This beam carries the foot of a folding camera mast beside a rover's body. Take distances forward from the suspension axle. The beam's flat top is held up by a hanger block with M6 threads at -11 and +11, and by a 25 mm square frame rail centred at 227.5, through which an M6 bolt passes. A wheel swings up just ahead of that rail, so nothing may reach beyond 240.

An 8 mm foot plate lies on the outer side face, held by an M6 bolt at 150. An 11.96 mm hinge pin at 197, on the beam's centre line, passes through plate and beam. Screw ends of 6 mm stick slightly out of the plate towards the beam at 70, on the centre line, and at 227.5, 5.5 mm above it. In knocks the mast twists the pin with 20 N m about the beam's length. One is made a year, for dry outdoor use.

Two supports and a pin that is levered sideways ask for a hollow section with two walls well apart. I use 25 x 25 x 2 tube in 6061-T6, 261 mm long, sawn and jig-drilled. Its front end stops at 236, 4 mm behind the rail's face, to keep the corner away from the wheel.

The hinge pin's hole is reamed to 12 mm through both side walls. Between the middle of the foot plate and that of the far wall there are 28 mm, so 20 N m becomes about 710 N, or 30 MPa on 12 x 2 mm of wall.

The three upright bolts and the plate's bolt would squash the tube. Each therefore has a 10.1 mm hole in one wall, for a sleeve that stands on the opposite wall, and a 6.6 mm hole there. Two 7 mm holes in the outer wall clear the screw ends, so the plate lies flat.

CAD program (FreeCAD, mm):

```python
"""Mast beam. x runs backward from the suspension axle, so distances forward of it are negative; y points to the outer side and z up, both from the beam's centre line."""

import FreeCAD as App
import Part
from FreeCAD import Vector

TUBE, TUBE_WALL = 25, 2
FRONT, BOTTOM = -240, 302  # the frame's near face and underside
FRONT_Y = FRONT + TUBE / 2
CRUSH_HOLE = 10.1
CLEAR = {3: 3.4, 4: 4.5, 5: 5.5, 6: 6.6, 8: 9}
HINGE_BUSH = (12, 14, 7, 20, 1)
BEAM_Z, BEAM_L = BOTTOM - TUBE / 2, 265
BEAM_SETBACK = 4
MAST_Y = -197
FOOT_BOLT_Y, STRUT_Y = -150, -70
STOP_TUBE_BOLTS = (295, 342)
HANGER_BOLT = 11
X, Y, Z = Vector(1, 0, 0), Vector(0, 1, 0), Vector(0, 0, 1)


def hole(at, along, d, depth):
    """A jig-drilled hole."""
    return Part.makeCylinder(d / 2, depth, at, along)


def one_wall(stations, face, d):
    return [hole(X * s + face * (TUBE / 2), -face, d, TUBE_WALL + d) for s in stations]


def sleeved(stations, face, d=CLEAR[6]):
    """Holes for crush sleeves that go in at face, and for their bolts in the wall opposite."""
    return one_wall(stations, face, CRUSH_HOLE) + one_wall(stations, -face, d)


start, end = FRONT + BEAM_SETBACK, FRONT + BEAM_L
holes = (sleeved([FRONT_Y, -HANGER_BOLT, HANGER_BOLT], -Z) + sleeved([FOOT_BOLT_Y], -Y)
         + [hole(Vector(MAST_Y, TUBE / 2, 0), -Y, HINGE_BUSH[0], TUBE + HINGE_BUSH[0] / 2)]
         + one_wall([STRUT_Y], Y, 7) + [hole(Vector(FRONT_Y, TUBE / 2, STOP_TUBE_BOLTS[0] - BEAM_Z), -Y, 7, 6)])

bore = TUBE - 2 * TUBE_WALL
tube = Part.makeBox(end - start, TUBE, TUBE, Vector(start, -TUBE / 2, -TUBE / 2))
tube = tube.cut(Part.makeBox(end - start, bore, bore, Vector(start, -bore / 2, -bore / 2)))

result = tube.cut(holes)
Part.show(result)
```
